The right flank of a drone's nose needs a bumper. It covers a 2 mm metal plate that holds the camera. Coordinates are (y, z), nose toward -y, ground at z = 0.

The plate's edge runs through (-123, 13), (-130, 3), (-177.5, 3), (-183, 11), (-183.8, 18), (-159.7, 52), (-141, 52), (-138, 55). Keep its windows open: (-148, 47.5), (-157, 47.5), (-168, 33), (-160.5, 29); and (-141, 12), (-159, 12), (-159, 20), (-155, 20), (-151, 17), (-141, 17). The camera's screw is reached through a hexagon at (-145, 29), 7.5 mm to its corners, one of which points aft and 17.5° down. Aft of y = -135.5 and above z = 43.5, a boss stands 4 mm out of the plate's outer face; keep clear of it.

One M3 screw at (-164.5, 8.5) also holds the frame together, so it must stay tight. Inside the plate there are 8 mm to the camera. Nose-first landings bring about 97 N. Outdoors, 2,000 a year.

TPU is chosen because the cheek has to swallow knocks and stretch over the plate's edge when fitted.

It is 5.4 mm thick. The plate sinks 2 mm into a pocket with 0.1 mm play, which leaves 3.4 mm outside it. A rim about 3 mm wide stands beyond the plate at the front, top and bottom, so the ground meets soft plastic first. The lower edge lies at ground level and doubles as a nose skid.

One screw can't hold so long a piece flat. Lips 1.4 mm thick therefore reach round the top and bottom edges and hook 0.8 mm behind the plate, with a bevel to lead them over. At the screw, a 4.4 mm hole takes a pressed-in metal sleeve, 2 mm long, so the frame's clamp doesn't rest on soft plastic.

Hollows 1.7 mm deep behind the face save weight and even out the wall. The windows and the camera's hexagon are about the plate's size where they meet it, and widen outward by 8° for the mould, to 0.4 mm more all round at the outer face.

The model, in CadQuery:

```python
"""Right nose cheek, built as the left one and mirrored at the end.

x and y here are the brief's y and z. z = 0 is the inner face of the metal plate (the cage plate); the finished cheek's outer face is at z = -5.4.
"""

import math
import cadquery as cq

MAIN_Z = 10.5
MAIN_T = 2.5
ARM_Z = MAIN_Z + MAIN_T
STANDOFF_L = 42
TOP_Z = ARM_Z + STANDOFF_L
COVER_DRAFT = 3
SLEEVE_L = 2
SLEEVE_SEAT = 4.4
CAGE_T = 2
CHEEK_T = 5.4
CAGE_EDGE = [(-82.5, ARM_Z, 1), (-123, ARM_Z), (-130, 3), (-177.5, 3), (-183, 11), (-183.8, 18), (-159.7, 52), (-141, 52), (-138, TOP_Z), (-82.5, TOP_Z, 1)]
NOSE_WINDOWS = [[(-148, 47.5), (-157, 47.5), (-168, 33), (-160.5, 29)], [(-141, 12), (-159, 12), (-159, 20), (-155, 20), (-151, 17), (-141, 17)]]
NOSE_BAR = (-164.5, 8.5)
CHEEK_EDGE = [(-124, 0), (-180, 0, 4), (-186, 10), (-187, 19), (-161, TOP_Z), (-139.5, TOP_Z, 1), (-137, 43), (-130, 39), (-130, 21), (-124, 13)]
CHEEK_GROOVES = [[(-136, 2.5), (-138, 2.5), (-138, 11), (-136, 11)], [(-126.5, 3), (-128.5, 3), (-128.5, 8), (-126.5, 8)], [(-134, 40), (-146, 41.5), (-146, 43.5), (-137.5, 42.3)]]
CHEEK_PLAY, CHEEK_BEVEL, CHEEK_SEAT, CHEEK_HOLLOW = 0.1, 0.8, SLEEVE_L, 1.7
CHEEK_HOLLOWS = [[(-171.5, 31), (-181.5, 17), (-176.5, 6), (-169.5, 6), (-169, 13.5), (-161.5, 13.5), (-161.5, 25.5)], [(-151.5, 38), (-144, 50), (-140.5, 50), (-138, 38)],
                 [(-138.5, 6), (-132, 6), (-126.5, 13), (-132, 20.5), (-132, 36), (-135.7, 36), (-135.7, 22), (-138.5, 20)]]
CHEEK_LIPS = [[(-143, 58), (-180, 58), (-180, 37), (-169, 29), (-143, 45)], [(-133, -3), (-156, -3), (-156, 8), (-133, 8)]]  # where the rim hooks behind the cage plate
LIP_T, LIP_HOOK, LIP_ROOT = 1.4, 0.8, 2.4
CAMERA_AT = (-145, 29)
CAMERA_RANGE = 35
INSERT_KEY = 7.5


def polar(radius, angle):
    return radius * math.cos(math.radians(angle)), radius * math.sin(math.radians(angle))


def anticlockwise(points):
    area = sum(a[0] * b[1] - b[0] * a[1] for a, b in zip(points, [*points[1:], points[0]]))
    return list(points) if area > 0 else list(points)[::-1]


def inset(points, by):
    """The polygon with every side moved inward."""
    points, moved = anticlockwise(points), []
    for k, point in enumerate(points):
        before, here, after = (cq.Vector(*p[:2]) for p in (points[k - 1], point, points[(k + 1) % len(points)]))
        first, second = (cq.Vector(0, 0, 1).cross(side.normalized()) for side in (here - before, after - here))
        corner = here + (first + second) * (by / (1 + first.dot(second)))
        moved.append((corner.x, corner.y, *point[2:]))
    return moved


def outline(points, radius=0, z=0):
    """A polygon with rounded corners; a point's third number is its own radius."""
    points = anticlockwise(points)
    face = cq.Face.makeFromWires(cq.Wire.makePolygon([cq.Vector(p[0], p[1], z) for p in points], close=True))
    for x, y, *own in points:
        size = own[0] if own else radius
        if size:
            corner = cq.Vector(x, y, z)
            vertex = min(face.Vertices(), key=lambda v: (v.Center() - corner).Length)
            face = face.fillet2D(size, [vertex])
    return cq.Workplane("XY", origin=(0, 0, z)).newObject([face.outerWire()]).toPending()


INSERT_TURN = -CAMERA_RANGE / 2
CAMERA_KEY = [(CAMERA_AT[0] + y, CAMERA_AT[1] + z) for y, z in (polar(INSERT_KEY, INSERT_TURN + 60 * k) for k in range(6))]


def cheek_pocket():
    """The room that the cage plate takes in the cheek."""
    play = CHEEK_PLAY + CAGE_T * math.tan(math.radians(COVER_DRAFT))
    pocket = outline(inset(CAGE_EDGE, -play), 2).extrude(CAGE_T, taper=COVER_DRAFT)
    for hollow in CHEEK_HOLLOWS:
        pocket = pocket.union(outline(hollow, 1.8, CAGE_T).extrude(CHEEK_HOLLOW))
    return pocket


def cheek_lips():
    """They lie on the cage plate's inner face; their bevel leads them over its edge."""
    edge = [corner[:2] for corner in CAGE_EDGE]
    sections = [outline(inset(edge, by), z=z).val() for by, z in ((LIP_HOOK, 0), (LIP_HOOK, LIP_HOOK - LIP_T), (0, -LIP_T))]
    first, second = (outline(stretch).extrude(-LIP_T) for stretch in CHEEK_LIPS)
    return (
        first.union(second)
        .intersect(outline(inset(CAGE_EDGE, -LIP_ROOT), 2).extrude(-LIP_T))
        .cut(cq.Workplane(obj=cq.Solid.makeLoft(sections, True)))
    )


def make_left_nose_cheek():
    cheek = (
        outline(CHEEK_EDGE, 2)
        .extrude(CHEEK_T, taper=1.5)
        .faces(">Z")
        .edges()
        .chamfer(CHEEK_BEVEL)
        .cut(cheek_pocket())
        .union(cheek_lips())
    )
    for window in (*NOSE_WINDOWS, CAMERA_KEY):
        cheek = cheek.cut(outline(inset(window, -0.4), 1.8, CHEEK_T).extrude(CAGE_T - CHEEK_T, taper=8))
    for groove in CHEEK_GROOVES:
        cheek = cheek.cut(outline(groove, 0.5, CHEEK_T).extrude(-0.8, taper=10))
    seat = cq.Solid.makeCone(3.2, 3.7, CHEEK_T - CAGE_T - CHEEK_SEAT, pnt=cq.Vector(*NOSE_BAR, CAGE_T + CHEEK_SEAT))
    bore = cq.Workplane("XY").center(*NOSE_BAR).circle(SLEEVE_SEAT / 2).extrude(CHEEK_T)
    return cheek.cut(cq.Workplane(obj=seat)).cut(bore)


piece = make_left_nose_cheek()

result = piece.mirror("XY")
```
